A small roof of 2 mm steel sheet, 714 mm wide, shelters the levers on a driver's platform. It rests on two square 50 mm posts and needs a stay at each side edge, in line with the posts' outer sides. Take an M16 bolt on one post's axis as origin, with x negative toward the front. The post top is at z = 160. The roof's middle line is level at z = 161 from x = 25 to -35, then falls straight to z = 65 at x = -475. A 234 mm wide opening for the levers lies between x = -45 and -119. On that post the stay is clamped by the bolt in a 3 mm gap. Somebody may lean on the front edge with 300 N. We need 50 stays a year, and one shape for both sides.

Unsupported, the sheet would stand 450 mm out from the posts. At 300 N the stress beside the opening would be about 400 MPa, and the sheet would stay bent. A plate that reaches 210 mm forward of the bolt leaves 265 mm free, and the stress falls to 167 MPa.

The 3 mm gap sets the thickness, so I laser-cut the stay from 3 mm S235. It covers the post's full 50 mm width down to z = -40, and from there its lower edge runs up to the forward tip. The upper edge follows the roof and stands 2 to 4 mm above it, which gives a ledge for the weld.

A 17.5 mm hole takes the M16 bolt. The plate is flat, so the same piece serves both sides. On the other post the hole stays empty.

The model, in build123d:

```python
"""Roof gusset."""

from build123d import *

X = Vector(1, 0, 0)
Y = Vector(0, 1, 0)
CLEAR = {3: 3.2, 4: 4.5, 6: 6.6, 8: 9, 10: 11, 12: 13.5, 14: 16, 16: 17.5, 20: 20.5}  # clearance holes
SHEET = 3
TUBE_50 = (50, 50, 3)
TAIL_POST_X = 500
POST_BOLTS = (2700, 3280)
CONSOLE_TOP = 3440
PANEL_X = TAIL_POST_X - TUBE_50[0] / 2


def dots(diameter, points):
    with BuildSketch() as shape:
        with Locations(*points):
            Circle(diameter / 2)
    return shape.sketch


def outline(points, radius=0):
    """A polygon, with its corners rounded."""
    if sum(a[0] * b[1] - a[1] * b[0] for a, b in zip(points, points[1:] + points[:1])) < 0:
        points = points[::-1]
    with BuildSketch() as shape:
        Polygon(*points, align=None)
        if radius:
            fillet(shape.vertices(), radius)
    return shape.sketch


def side_view(x, z):
    """A plane for sketches in the machine's x and z, for a piece whose origin lies at this x and z."""
    return Plane(origin=(-x, 0, -z), x_dir=X, z_dir=-Y)


def slab(sketch, thickness, mode=Mode.ADD):
    """Extrudes evenly to both sides."""
    extrude(sketch, thickness / 2, both=True, mode=mode)


def cut(sketch, depth=8000):
    slab(sketch, depth, Mode.SUBTRACT)


def holes(plane, diameter, points=((0, 0),), depth=8000):
    cut(plane * dots(diameter, points), depth)


view, back = side_view(TAIL_POST_X, POST_BOLTS[1]), PANEL_X + TUBE_50[0]
with BuildPart() as p:
    slab(view * outline([(back, CONSOLE_TOP + 6), (PANEL_X - 10, CONSOLE_TOP + 6), (290, 3406), (PANEL_X, 3240), (back, 3240)], 3), SHEET)
    holes(Plane.XZ, CLEAR[16])

result = p.part
```
